Half of a folding brace for a bath stand, this link joins a knee to a leg with 6 mm rivets 86 mm apart. The other half carries a stop tab that lands on this link's upper edge, and needs it straight and 6.5 mm from the line of the rivets, from 11 to 21 mm from the knee. A space 2 mm thick is left for it between a washer and a spacer. It pulls 340 N in use, and up to 745 N when someone leans on the bath; the tab can press on the edge with about 300 N. It works in a damp room, and 60,000 a year are needed.

This is a tension strip with a hard edge for the stop, so it is flat S235 steel, 2 mm thick, pierced, blanked and zinc plated.

The stop sets the edge 6.5 mm from the centre line, and I make both edges alike, so the strip is 13 mm wide and can be fitted either way up. The eyes are 17 mm across, which leaves 5.35 mm of steel round each 6.3 mm hole. They run into the strip through 3 mm radii that end about 6.5 mm from the knee, so the tab lands on straight edge.

Beside a hole there are (17 - 6.3) x 2 = 21 mm² of steel. At 745 N that is 35 MPa, far below the 235 MPa yield.

CAD program (FreeCAD, mm):

```python
"""Plain link."""

import FreeCAD as App
import Part
from FreeCAD import Vector
from math import cos, radians, sin

LEAN = 32.5
BRACE_DOWN = 160
RIVET_D, PLAY = 6, 0.3
LINK_W, LINK_T, EYE_D = 13, 2, 17
PAST = 2  # each link stops so many degrees past straight
BRACE_Y = BRACE_DOWN * sin(radians(LEAN))
LINK_L = BRACE_Y / cos(radians(PAST))


def link_plate():
    """A link's plate: the knee's eye at the origin, the leg's eye toward -X."""
    eyes = [
        Part.makeCylinder(EYE_D / 2, LINK_T, Vector(x, 0, 0)) for x in (0, -LINK_L)
    ]
    bar = Part.makeBox(LINK_L, LINK_W, LINK_T, Vector(-LINK_L, -LINK_W / 2, 0))
    plate = bar.multiFuse(eyes).removeSplitter()
    corners = [
        e
        for e in plate.Edges
        if e.BoundBox.ZLength > LINK_T / 2
        and abs(abs(e.CenterOfMass.y) - LINK_W / 2) < 0.01
    ]
    return plate.makeFillet(3, corners)


holes = [
    Part.makeCylinder((RIVET_D + PLAY) / 2, LINK_T + 2, Vector(x, 0, -1))
    for x in (0, -LINK_L)
]
link = link_plate().cut(holes)

result = link
Part.show(result)
```
